In a small flat-twin engine, two pistons work in opposite directions on a crank that is pressed together. This part is the crank's middle and links both connecting rods to both end shafts.

Datum: crank axis, z = 0 midway between the rods.

- Stroke 40 mm. The rods work 180° apart, centred at z = +12 and −12.
- Rods: 12 mm wide, running on needle cages 20 × 26 × 12 that need a hardened track.
- End shafts: bores of 19.93 mm from z = ±18.5 to ±33.5, each 20 mm off the axis. Such a 15 mm seat holds about 300 N m dry.
- Firing load on each rod: 9.2 kN. Torque passed to a shaft when both cylinders fire: up to 168 N m.
- Crankcase chamber: 38 mm radius.
- 300 a year.

Torque has to pass from pin to web in very little length. The rods leave room for a web 11 mm thick. A pressed pin there would hold about 300 × 11 / 15 = 220 N m, too close to 168. So web and both pins are one piece, and only the shafts are pressed on.

16MnCr5 is milled, case-hardened and ground, which gives the needles a hard track over a tough core. The pins are 20 mm, 0.07 mm over the shafts' bores. At 168 N m they see 107 MPa in torsion.

Each pin stands 28 mm out from the web: 13 mm for the rod with 0.5 mm of play each side, and 15 mm for the seat. A root radius of 0.5 mm eases the stress and stays within that play. The web is 32 mm wide with round ends, reaching 36 mm from the axis, 2 mm inside the chamber.

The part in OpenSCAD (millimetres):

```openscad
// Centre web. The middle of the crank, in one piece with both crankpins, on whose ends the two shafts are pressed.

$fn = 96;

LEAD_IN = 0.5;
THROW = 20;
WEB_Z1 = 33.5;
WEB_BOSS_R = 16;
CENTRE_WEB_T = 11;
CRANKPIN_D = 20;
CRANKPIN_FILLET = 0.5;

module web() {
    linear_extrude(CENTRE_WEB_T, center = true)
        hull()
            for (x = [-THROW, THROW])
                translate([x, 0]) circle(WEB_BOSS_R);
}

// Rises from the middle of the web, with a fillet at the web's face and a lead-in at the end
module crankpin() {
    r = CRANKPIN_D / 2;
    f = CRANKPIN_FILLET;
    rotate_extrude()
        polygon(concat(
            [[0, 0], [r + f, 0]],
            [for (a = [0 : 7.5 : 90])
                [r + f - f * sin(a), CENTRE_WEB_T / 2 + f - f * cos(a)]],
            [[r, WEB_Z1 - LEAD_IN], [r - LEAD_IN, WEB_Z1], [0, WEB_Z1]]
        ));
}

union() {
    web();
    for (a = [0, 180])
        rotate([0, a, 0])
            translate([THROW, 0, 0]) crankpin();
}
```
